We need the socket that joins a landing leg to the frame of a 70 kg spraying drone. The frame offers a flat underside with four M4 threads, 23 mm apart across the aircraft and 56 mm along it. Take their centre as datum. The flat ends 19.5 mm outboard of it.

The leg is an aluminium tube, 25 mm outside with a 2 mm wall. Its axis ends 12 mm below the flat and 3 mm inboard of the datum. From there it runs down, leaning 10° outward and 8° toward the near end of the aircraft. It must not pull out or turn, and it has to be replaceable from the inboard side.

In a 3 g landing the ground pushes up with 515 N, 73.5 mm outboard of the datum. Mud, spray and hosing are daily business. We build 4,000 of these a year.

The landing load tips the mount about the outer edge of the flat. The inner pair of screws then takes 515 N × 54 mm / 31 mm = 900 N, or 450 N each, which M4 screws carry easily. A 10 mm flange, 47 × 70 mm, spreads it.

Below the flange a tapered block reaches 50 mm under the frame and holds some 39 mm of the leg in a 25.2 mm bore. The bore follows the leg's double lean, so the outside can stay a simple drafted shape. That suits a forging in 6061-T6, with only the top face, the bore and the screw holes machined.

Three M4 screws pin the tube. They enter through the inner face, which slopes 13° so that a driver comes from inboard and slightly below. About 6 mm of metal lies between that face and the bore, enough for the threads. The three screws stand 9 mm apart in height, within the length of leg that the bore holds.

The part in FreeCAD (millimetres):

```python
"""Leg mount A, drawn where it stands on the aircraft: x outboard, -y toward the near end, z up.
The brief's datum, the centre of the four threads on the flat, lies at (158.5, -238, 470)."""

import math
import FreeCAD as App
import Part
from FreeCAD import Vector

ARM_Z = 505
FORGE_DRAFT = 3
TAP_DRILL = {3: 2.5, 4: 3.3, 5: 4.2, 6: 5}
PITCH = {3: 0.5, 4: 0.7, 5: 0.8, 6: 1}
CLEAR = {3: 3.4, 4: 4.5, 5: 5.5, 6: 6.6}
FRAME_H = 70
FRAME_LOW = ARM_Z - FRAME_H / 2
BAY_Y = 238
LEG_D = 25
LEG_SPLAY = 10
LEG_RAKE = 8
SKID_X = 232
FOOT_D = 48
LEG_TOP = 458
MOUNT_X, MOUNT_FLANGE, MOUNT_LOW = 156, 10, 420
MOUNT_SCREWS = [(x, y) for x in (147, 170) for y in (-28, 28)]
Z = Vector(0, 0, 1)


def sin(angle):
    return math.sin(math.radians(angle))


def cos(angle):
    return math.cos(math.radians(angle))


def tan(angle):
    return math.tan(math.radians(angle))


def leg_axis(side, end):
    """The top of a leg and the way down it."""
    top = Vector(side * (SKID_X - (LEG_TOP - FOOT_D / 2) * tan(LEG_SPLAY)), end * BAY_Y, LEG_TOP)
    return top, Vector(side * sin(LEG_SPLAY) * cos(LEG_RAKE), end * sin(LEG_RAKE), -cos(LEG_SPLAY) * cos(LEG_RAKE))


def on_leg(side, end, z):
    top, down = leg_axis(side, end)
    return top + down * ((z - top.z) / down.z)


def outline(x0, x1, y0, y1, r, z):
    """A level rectangular wire with round corners."""
    k = r * (1 - math.sqrt(0.5))
    points = [Vector(x, y, z) for x, y in (
        (x0 + r, y0), (x1 - r, y0), (x1 - k, y0 + k),
        (x1, y0 + r), (x1, y1 - r), (x1 - k, y1 - k),
        (x1 - r, y1), (x0 + r, y1), (x0 + k, y1 - k),
        (x0, y1 - r), (x0, y0 + r), (x0 + k, y0 + k))]
    edges = []
    for i in range(0, 12, 3):
        start, bend, middle = points[i:i + 3]
        edges.append(Part.LineSegment(start, bend).toShape())
        edges.append(Part.Arc(bend, middle, points[(i + 3) % 12]).toShape())
    return Part.Wire(edges)


def pad(z, x0, x1, y0, y1, height, r, draft):
    """A rectangular pad with round corners, narrowing by its draft."""
    inset, top = height * tan(draft), z + height
    along_x = [Vector(x0, y0 + r, z), Vector(x0 + inset, y0 + r, top),
               Vector(x1 - inset, y0 + r, top), Vector(x1, y0 + r, z)]
    along_y = [Vector(x0 + r, y0, z), Vector(x0 + r, y1, z),
               Vector(x0 + r, y1 - inset, top), Vector(x0 + r, y0 + inset, top)]
    middle = Part.Face(Part.makePolygon(along_x + along_x[:1])).extrude(Vector(0, y1 - y0 - 2 * r, 0))
    parts = [Part.Face(Part.makePolygon(along_y + along_y[:1])).extrude(Vector(x1 - x0 - 2 * r, 0, 0))]
    for x, y, angle in ((x1 - r, y1 - r, 0), (x0 + r, y1 - r, 90), (x0 + r, y0 + r, 180), (x1 - r, y0 + r, 270)):
        corner = Part.makeCone(r, r - inset, height, Vector(x, y, z), Z, 90)
        corner.rotate(Vector(x, y, z), Z, angle)
        parts.append(corner)
    return middle.multiFuse(parts).removeSplitter()


def turned(points, at, along):
    """A profile of (radius, z) revolved about an axis."""
    profile = [Vector(r, 0, z) for r, z in points]
    shape = Part.Face(Part.makePolygon(profile + profile[:1])).revolve(Vector(0, 0, 0), Z, 360)
    shape.Placement = App.Placement(at, App.Rotation(Z, along))
    return shape


def hole(at, along, d, depth, **more):
    return dict(at=Vector(at), along=Vector(along).normalize(), d=d, depth=depth, **more)


def tapped(at, along, size, thread):
    return hole(at, along, TAP_DRILL[size], thread + 3 * PITCH[size] + 1.5, tap=size, tap_depth=thread)


def drill(shape, holes):
    """Drilled holes with their points; threads are plain at the major diameter."""
    for h in holes:
        r, point, start = h["d"] / 2, 0.3 * h["d"], -1
        major = [(h["tap"] / 2, start), (h["tap"] / 2, h["tap_depth"]), (r, h["tap_depth"])] if "tap" in h else [(r, start)]
        shape = shape.cut(turned([(0, start), *major, (r, h["depth"] - point), (0, h["depth"])], h["at"], h["along"]))
    return shape


MOUNT_INNER, MOUNT_LEAN = 135, 13  # the mount's sloping inner face, which the leg screws bear on
LEG_SCREW_Z = (430, 439, 448)


def leg_screws(side, end):
    """Seat and outward direction of the three screws that pin a leg in its mount."""
    out = Vector(-side * cos(MOUNT_LEAN), 0, -sin(MOUNT_LEAN))
    face = Vector(side * MOUNT_INNER, 0, FRAME_LOW - MOUNT_FLANGE)
    return [(p + out * (face - p).dot(out), out) for p in (on_leg(side, end, z) for z in LEG_SCREW_Z)]


def leg_mount_holes(end):
    mouth, (top, down) = on_leg(1, end, MOUNT_LOW - 4), leg_axis(1, end)
    holes = [hole(mouth, down * -1, LEG_D + 0.2, (mouth - top).Length + 0.3 * LEG_D)]
    holes += [hole(Vector(x, end * BAY_Y + y, FRAME_LOW), Z * -1, CLEAR[4], MOUNT_FLANGE + 2) for x, y in MOUNT_SCREWS]
    return holes + [tapped(at, out * -1, 4, 10) for at, out in leg_screws(1, end)]


end = -1

under, y = FRAME_LOW - MOUNT_FLANGE, end * BAY_Y
flange = pad(under, MOUNT_X - 23, MOUNT_X + 24, y - 35, y + 35, MOUNT_FLANGE, 7, FORGE_DRAFT)
inner = MOUNT_INNER + (under - MOUNT_LOW) * tan(MOUNT_LEAN)
socket = Part.makeLoft([outline(MOUNT_INNER, 179.5, y + end * 23, y - end * 21, 10, under),
                        outline(inner, 178.5, y + end * 22, y - end * 11, 10, MOUNT_LOW)], True, True)
mount = flange.fuse(socket).removeSplitter()
mount = drill(mount, leg_mount_holes(end))

result = mount
Part.show(result)
```
